A cable bundle of about 16 mm crosses a robot's elbow through a turning bore, and this still part must keep it off the bore and off a chain sprocket's bare lower teeth. From a flat face of the arm, the bore runs from 67.4 mm above to 62 mm below and is 76 mm wide at its narrowest. The sprocket's top is at 67.4 mm, with teeth out to 87 mm radius; the chain stays outside 64.7 mm radius and runs down on both sides. The arm has two M5 threads, 130 mm below the axis and 38 mm to each side. Between them a cable clamp 26 mm wide stands through to 86 mm. The elbow swings by 150° at 137°/s. 300 a year.

A tube, a cover plate and two legs in one piece suit injection moulding in PA6, which is tough and smooth against cables. Every wall is 3 mm, but for 2.7 mm at the top of the plate's rim, and 2.2 mm at the corner between tube and plate, where the upper mouth is rounded. The tube and legs taper the same way, and the rim thins upwards, so a simple two-part tool does. That matters at 300 a year.

The tube is 73 mm outside at the top and narrows downwards, so it clears the 76 mm bore by 1.5 mm or more. It ends 66 mm below the arm's face, past the end of the bore. Both mouths are rounded for the cables.

The plate lies 1.1 mm above the sprocket, a gap that its rim must hold. It has 58 mm radius round the axis, inside the chain, and runs down as a tongue over the bare teeth. Two hollow legs stand on the arm's face and take the M5 screws at their feet. A 40 mm slot between them clears the clamp. The bundle leaves the clamp with its underside at 65 mm and must climb over the slot's upper end, at 71.5 mm. A sharp edge there would chafe it as the elbow swings, so the slot's upper edge is rounded to 2 mm.

A plain 3 mm tongue would be too limp. The tube weighs 1 N, and with the arm upright this pulls 69 mm behind the plate. In PA6 of about 1100 MPa, that alone would tip a plain plate by some 1.5° and let its far edge down by over 3 mm, onto the turning sprocket. So the plate has a rim on its upper side, 3 mm thick at its foot and 12 mm high, along its whole outer edge but for the slot. Between slot and tube, where the plate is some 106 mm wide, the rim raises its second moment of area from 240 to about 4100 mm⁴, or 17 times, and beside the slot by more. That cuts the sag to about 0.2 mm and leaves 0.9 mm of the gap. The rim's top, at 83.5 mm, stays below the clamp's at 86 mm. The harness pushes too, so the gap must still be checked with it in place, at both ends of the swing.

CAD program (CadQuery, mm):

```python
"""Elbow liner. It stands still with the arm. Its tongue covers the sprocket's teeth, and its tube lines the bores of sprocket and housing for the harness."""

import math
import cadquery as cq

CLEARANCE = 5.5  # of an M5 screw


def polar(r, angle, x=0, y=0):
    return x + r * math.cos(math.radians(angle)), y + r * math.sin(math.radians(angle))


LINER_LEGS = [(-38, -130), (38, -130)]
SPROCKET_BORE = 38
LINER_R, LINER_WALL, LINER_FROM, LINER_TO, LINER_LEG_R = SPROCKET_BORE - 1.5, 3, -66, 71.5, 9
LINER_DRAFT, LINER_LIP = 0.012, 2.5
LINER_RIM, SLOT_LIP = 12, 2  # height of the rim that stiffens the tongue, and the round where the harness climbs over the slot's end
TONGUE_R, TONGUE_LEG_R = 58, LINER_LEG_R + 1


def belt(z, grow=0):
    """The tongue's outline at height z, as a belt takes it round the tube and the two legs; grow moves it outward."""
    x, y = LINER_LEGS[1]
    lean = math.degrees(math.atan2(y, x) + math.acos((TONGUE_R - TONGUE_LEG_R) / math.hypot(x, y)))
    big, small = TONGUE_R + grow, TONGUE_LEG_R + grow
    return (
        cq.Workplane("XY", origin=(0, 0, z))
        .moveTo(*polar(big, lean))
        .threePointArc((0, big), polar(big, 180 - lean))
        .lineTo(*polar(small, 180 - lean, -x, y))
        .threePointArc(polar(small, (450 - lean) / 2, -x, y), (-x, y - small))
        .lineTo(x, y - small)
        .threePointArc(polar(small, (lean - 90) / 2, x, y), polar(small, lean, x, y))
        .close()
    )


def liner_cone(r, z, spot=(0, 0)):
    """It narrows from the elbow liner's face down to z."""
    return (
        cq.Workplane("XZ", origin=(*spot, 0))
        .polyline([(0, z), (r - LINER_DRAFT * (LINER_TO - z), z), (r, LINER_TO), (0, LINER_TO)])
        .close()
        .revolve(360, (0, 0), (0, 1))
    )


def rim_side(foot, top):
    """A block as high as the rim, in the tongue's outline; foot and top move its two ends outward."""
    ends = [belt(LINER_TO, foot).val(), belt(LINER_TO + LINER_RIM, top).val()]
    return cq.Workplane(obj=cq.Solid.makeLoft(ends, True))


thinning = LINER_DRAFT * LINER_RIM  # on each side of the rim
rim = (
    rim_side(0, -thinning)
    .cut(rim_side(-LINER_WALL, thinning - LINER_WALL))
    .cut(cq.Workplane("XY", origin=(0, -135, LINER_TO)).rect(48, 30).extrude(LINER_RIM))  # open at the slot
)

slot = (
    cq.Workplane("XY", origin=(0, -126, LINER_TO - LINER_WALL))
    .rect(40, 68)
    .extrude(LINER_WALL)
    .edges("|Z")
    .fillet(8)
)
liner = belt(LINER_TO - LINER_WALL).extrude(LINER_WALL).cut(slot)
liner = liner.union(liner_cone(LINER_R, LINER_FROM))
for spot in LINER_LEGS:
    liner = liner.union(liner_cone(LINER_LEG_R, 0, spot))
liner = liner.cut(liner_cone(LINER_R - LINER_WALL, LINER_FROM))

# the tube's two mouths
liner = liner.edges(cq.selectors.NearestToPointSelector((0, 0, LINER_TO))).fillet(5)
liner = liner.faces("<Z").edges(cq.selectors.RadiusNthSelector(0)).fillet(LINER_LIP)
liner = liner.edges(cq.selectors.NearestToPointSelector((0, -92, LINER_TO))).fillet(SLOT_LIP)  # it runs on along the slot's sides

liner = liner.union(rim)
for spot in LINER_LEGS:
    liner = liner.cut(liner_cone(LINER_LEG_R - LINER_WALL, LINER_WALL, spot))
liner = liner.cut(cq.Workplane("XY").pushPoints(LINER_LEGS).circle(CLEARANCE / 2).extrude(LINER_WALL))

result = liner
```
